Spring fingers in a switch's bay press on the top front edge of a plug-in module to close the gap for radio noise. They would soon scrape through the panel's thin zinc, so a separate bare contact band is needed there, 100,000 a year.

Sizes in mm: x from the centreline, y back from the panel's face.
- It sits on the panel's top flange, which is 1 thick, spans x ±39.75 and has its free rear edge at y 15.7. Only from x 24.5 to 33.5 does the flange run on, as a tongue that steps down under the cover; no clip can go there.
- The flange has eight slots, 10 x 2, at x ±10.7 and ±32.1, y 3.6 and 13. They stay open.
- Only 0.3 of height is free above the flange.
- The module's cover begins at y 17.3.
- It must not rust or work loose as modules slide in and out, and must touch the flange's bare metal.

With 0.3 of height and rubbing contact, the choice is half-hard 304 stainless, 0.3 thick. It stays bare, does not rust and is springy enough to hold itself. A progressive die makes it at this volume.

The band is 80 wide and starts at y 3.4, behind the panel's front bend. The flange's rear row of slots is repeated as slots. The front row crosses the band's edge, so there it becomes four notches.

Three clips, each 5 wide, curl round the flange's rear edge and run 3.5 forward underneath. They sit at x 0 and ±21.4, where the right one clears the flange's tongue by 0.6. Their inside radius of 0.5 matches the 1 thick flange. They turn through 181 degrees, so the tips pinch it and press on bare metal. Relief slits 0.6 wide beside each clip let it bend without tearing the band. The curls end at y 16.5, 0.8 ahead of the cover, which keeps the strip from sliding off backward.

The part in CadQuery (millimetres):

```python
"""Shield strip. Bare band on the panel's top flange, on which the bay's spring fingers bear; three clips grip the flange's rear edge."""

import math

import cadquery as cq

CORNER = 1.5
STRIP_T = 0.3
TOP_Y = 15.7
SLOT, SLOT_PITCH, SLOT_YS = (10, 2), 21.4, (3.6, 13)
STRIP_X, STRIP_Y = 40, (3.4, 16.5)
CLIP_W, CLIP_LEG, CLIP_R, CLIP_ANGLE, CLIP_RELIEF = 5, 3.5, 0.5, 181, (0.6, 1.3)  # the tips pinch the flange


def slot_places():
    return [((i - 1.5) * SLOT_PITCH, y) for y in SLOT_YS for i in range(4)]


def curl_point(r, turn, run=0):
    """A point (y, z) on the clip's curl at radius r, turn degrees from its top, then run along the tangent."""
    a = math.radians(90 - turn)
    return (
        TOP_Y + r * math.cos(a) + run * math.sin(a),
        -CLIP_R + r * math.sin(a) - run * math.cos(a),
    )


strip = (
    cq.Workplane("XY")
    .center(0, sum(STRIP_Y) / 2)
    .rect(2 * STRIP_X, STRIP_Y[1] - STRIP_Y[0])
    .extrude(STRIP_T)
    .edges("|Z and >Y")
    .fillet(CORNER)
)
slots = cq.Workplane("XY").pushPoints(slot_places()).rect(*SLOT).extrude(STRIP_T)
reliefs = (
    cq.Workplane("XY")
    .pushPoints([(i * SLOT_PITCH, STRIP_Y[1]) for i in (-1, 0, 1)])
    .rect(CLIP_W + 2 * CLIP_RELIEF[0], 2 * CLIP_RELIEF[1])
    .extrude(STRIP_T)
)
strip = strip.cut(slots).cut(reliefs)

outer = CLIP_R + STRIP_T
clip = (
    cq.Workplane("YZ")
    .moveTo(*curl_point(outer, 0, -CLIP_LEG))
    .lineTo(*curl_point(outer, 0))
    .threePointArc(curl_point(outer, CLIP_ANGLE / 2), curl_point(outer, CLIP_ANGLE))
    .lineTo(*curl_point(outer, CLIP_ANGLE, CLIP_LEG))
    .lineTo(*curl_point(CLIP_R, CLIP_ANGLE, CLIP_LEG))
    .lineTo(*curl_point(CLIP_R, CLIP_ANGLE))
    .threePointArc(curl_point(CLIP_R, CLIP_ANGLE / 2), curl_point(CLIP_R, 0))
    .lineTo(*curl_point(CLIP_R, 0, -CLIP_LEG))
    .close()
    .extrude(CLIP_W / 2, both=True)
)
for i in (-1, 0, 1):
    strip = strip.union(clip.translate((i * SLOT_PITCH, 0, 0)))

result = strip
```
